This part guides the sliding rod at the nose of a sealed electric actuator.

- Rod: hard-chromed, 19.92 mm across. It slides 200 mm at up to 100 mm/s. The load has its own guides, so side force is small.
- Seat: a 23 H7 bore in an aluminium nose piece, 11 mm deep and open to the rear. At its front end a shoulder narrows it to 21 mm.
- Nothing behind the seat can hold the part, yet the returning rod drags it rearward.
- The nose piece's rear face is an end stop, so the part must stay below it.
- At assembly the nose piece is passed over the rod's tip, rear end first.
- A greased felt ring and a scraper sit ahead of it. Some fine dust may still get in.
- 3,000 a year.

The part has to slide well and also hold itself in a plain bore. Phosphor bronze does both. It is turned from tube, with bore and outside in one chucking so that they run true.

The outside is 23.05 mm, held to 0/−0.015. In a 23 H7 seat that leaves 0.014 to 0.05 mm of interference, the only thing that resists the rod's drag. The bore is turned to 20 mm. The aluminium round the seat gives way too, so pressing should close the bore by about two thirds of the interference, 0.01 to 0.033 mm. That leaves roughly 0.047 to 0.07 mm of play, measured across, on the 19.92 mm rod.

A length of 10 mm in an 11 mm seat keeps the rear face 1 mm below the end stop. The 0.5 mm chamfers sit where something enters: outside at the front, for pressing in, and inside at the rear, for the rod's tip. The other two edges are broken 0.3 mm.

The model, in CadQuery:

```python
"""Bush."""

import cadquery as cq
from cadquery.selectors import RadiusNthSelector

EDGE, LEAD_IN = 0.3, 0.5
ROD_D = 20
PRESS = 0.05
BUSH_D = 23
BUSH_L = 10

INNER, OUTER = RadiusNthSelector(0), RadiusNthSelector(-1)

bush = (
    cq.Workplane("XY")
    .circle((BUSH_D + PRESS) / 2)
    .circle(ROD_D / 2)
    .extrude(BUSH_L)
    .faces("<Z").edges(OUTER).chamfer(LEAD_IN)
    .faces(">Z").edges(OUTER).chamfer(EDGE)
    .faces(">Z").edges(INNER).chamfer(LEAD_IN)
    .faces("<Z").edges(INNER).chamfer(EDGE)
)

result = bush
```
